A locking hand clamp is adjusted by an M6 x 1 screw on the axis of a hardened steel tube that forms the tail of its frame. This part gives the screw its thread. The tube is 11.5 mm outside and 7.5 mm inside, and too wide to tap. Measured from its end face, the part may reach 3.5 mm into the tube, where a sliding head 7 mm across ends its travel against it, and 9 mm out, where the screw's knob comes. At the widest setting the screw's tip, which has a 0.7 mm chamfer, stands 2.2 mm inside the tube, and at least 6 mm of thread must still be engaged. The screw pushes outward, away from the tube, with 2,670 N. The frame is copper brazed, then hardened and plated. 100,000 are needed a year.

The load pushes the part out of the tube, so a collar on the outside cannot hold it; the joint must. A spigot 7.4 mm across and 3.5 mm long leaves 0.05 mm a side for copper. Its braze area is π x 7.4 x 3.5 = 81 mm², so 2,670 N gives 33 MPa in shear.

The collar, 9.2 mm across, sets the depth on the tube's end and carries the thread on for another 6.5 mm. That makes 10 mm of thread in all, of which 8 mm is engaged at the widest setting, allowing for the screw's point. The spigot leaves only 0.7 mm of wall outside the thread, but the tube backs it.

It is 23MnB4, cold formed and pierced like a nut, and hardened with the frame. M6 is tapped after brazing, so that copper cannot foul the thread. The collar's outer edge is rounded to 1.2 mm.

The part in FreeCAD (millimetres):

```python
"""Socket."""

import FreeCAD as App
import Part
from FreeCAD import Vector

FRAME_T = 2
BRAZE_GAP = 0.1
BARREL_R = 5.75
THREAD_D = 6
SOCKET_D, SOCKET_L, SOCKET_R = 9.2, 6.5, 1.2
SPIGOT_D, SPIGOT_L = 2 * (BARREL_R - FRAME_T) - BRAZE_GAP, 3.5  # in the barrel's own bore

# The handle's tapped tail is a piece of its own, brazed in
socket = Part.makeCylinder(SOCKET_D / 2, SOCKET_L)
top_edges = [e for e in socket.Edges if e.BoundBox.ZMin > SOCKET_L - 0.01]
socket = socket.makeFillet(SOCKET_R, top_edges)

spigot = Part.makeCylinder(SPIGOT_D / 2, SPIGOT_L, Vector(0, 0, -SPIGOT_L))
bore = Part.makeCylinder(THREAD_D / 2, SPIGOT_L + SOCKET_L + 2, Vector(0, 0, -SPIGOT_L - 1))
socket = socket.fuse(spigot).cut(bore)

result = socket
Part.show(result)
```
